Inside a damper's reservoir a free piston keeps nitrogen, above, apart from oil, below.

- Reservoir bore: 60 mm.
- Seal: O-ring 55 x 3. Guide: split wear band 60 x 57 x 9.5 mm.
- Oil is filled through the piston from above. The port is then closed with an M10 x 1 plug, stud 9.5 mm long, O-ring seat 10.8 mm, head 13.8 mm across and 4 mm high. The piston must be held while this is tightened.
- Speed: up to 0.27 m/s, reversing with every stroke.
- Pressure: 14 bar charge, up to 30 bar, nearly equal on both sides. If the oil is lost, the piston rests on a rim from 50 to 60 mm diameter under the full charge.
- Gas room is valuable; -20 to 120 °C.
- 1,500 a year.

Light weight helps a piston that reverses with every stroke, so it is 6061-T6, turned from bar.

It is 59.7 mm across and 26 mm long. The O-ring sits near the oil end, 6 mm up, and the band above it at 17.5 mm, so the band guides on the gas side and the O-ring helps to centre the oil end.

A dish, 48 mm across and 11 mm deep, takes out weight and gives the gas another 20 cm³. It also sinks the plug's head below the rim. Behind the band's groove 4.5 mm of wall remains.

The web is 15 mm thick. It holds the plug's full thread, and it carries the charge if the oil is lost: 1.4 x 2,827 = 4 kN.

Two blind 5 mm holes in the web, 30 mm apart, take a pin wrench while the plug is tightened. They stop well short of the oil side.

The part in FreeCAD (millimetres):

```python
"""Floating piston."""

from math import radians, tan
import FreeCAD as App
import Part
from FreeCAD import Vector

SLIP = 0.1
EDGE = 0.5
GLAND_W, GLAND_DEPTH = {1.5: 2, 2: 2.65, 2.5: 3.15, 3: 4.15}, 0.8  # O-ring grooves: width by cord, depth in cords
LEAD_IN = 0.4
BAND_W = 9.5
BAND_T = 1.5
FILL_PORT_D = 10
FILL_SEAL_D = 10.8
FILL_SEAL_H = 2
RESERVOIR_BORE = 60
FLOAT_D, FLOAT_H, FLOAT_DISH_D, FLOAT_WEB = 59.7, 26, 48, 15
FLOAT_SEAL_Z = 6
FLOAT_BAND_Z = 17.5
FLOAT_HOLES = [(5, 5, (x, 0, FLOAT_WEB)) for x in (15, -15)]  # a pin wrench holds it while its plug is tightened


def circles(shape, d, z):
    """The circular edges of diameter d at height z."""
    return [
        e
        for e in shape.Edges
        if isinstance(e.Curve, Part.Circle)
        and abs(e.Curve.Radius - d / 2) < 1e-5
        and abs(e.Curve.Center.z - z) < 1e-5
    ]


def ring(d1, d2, z, height):
    outer = Part.makeCylinder(d1 / 2, height, Vector(0, 0, z))
    return outer.cut(Part.makeCylinder(d2 / 2, height, Vector(0, 0, z)))


def gland(sealed_d, cord, z):
    """An O-ring groove centred at z, in a plug."""
    return ring(sealed_d, sealed_d - 2 * GLAND_DEPTH * cord, z - GLAND_W[cord] / 2, GLAND_W[cord])


def drilled(d, depth, at, point=118):
    tip = d / 2 / tan(radians(point / 2))
    bottom = Vector(*at) - Vector(0, 0, depth)
    hole = Part.makeCylinder(d / 2, depth, bottom)
    return hole.fuse(Part.makeCone(0, d / 2, tip, bottom - Vector(0, 0, tip)))


dish = Part.makeCylinder(FLOAT_DISH_D / 2, FLOAT_H - FLOAT_WEB, Vector(0, 0, FLOAT_WEB))
dish = dish.makeFillet(3, circles(dish, FLOAT_DISH_D, FLOAT_WEB))

piston = Part.makeCylinder(FLOAT_D / 2, FLOAT_H)
piston = piston.makeChamfer(0.8, circles(piston, FLOAT_D, 0) + circles(piston, FLOAT_D, FLOAT_H))
piston = piston.cut(dish)
piston = piston.makeChamfer(EDGE, circles(piston, FLOAT_DISH_D, FLOAT_H))

piston = piston.cut(gland(RESERVOIR_BORE, 3, FLOAT_SEAL_Z))
piston = piston.cut(
    ring(RESERVOIR_BORE, RESERVOIR_BORE - 2 * BAND_T, FLOAT_BAND_Z - BAND_W / 2 - SLIP, BAND_W + 2 * SLIP)
)

# Fill port, with its seal seat and lead-in
piston = piston.cut(Part.makeCylinder(FILL_PORT_D / 2, FLOAT_H))
piston = piston.cut(Part.makeCylinder(FILL_SEAL_D / 2, FILL_SEAL_H, Vector(0, 0, FLOAT_WEB - FILL_SEAL_H)))
piston = piston.makeChamfer(LEAD_IN, circles(piston, FILL_SEAL_D, FLOAT_WEB))

for d, depth, at in FLOAT_HOLES:
    piston = piston.cut(drilled(d, depth, at))

result = piston
Part.show(result)
```
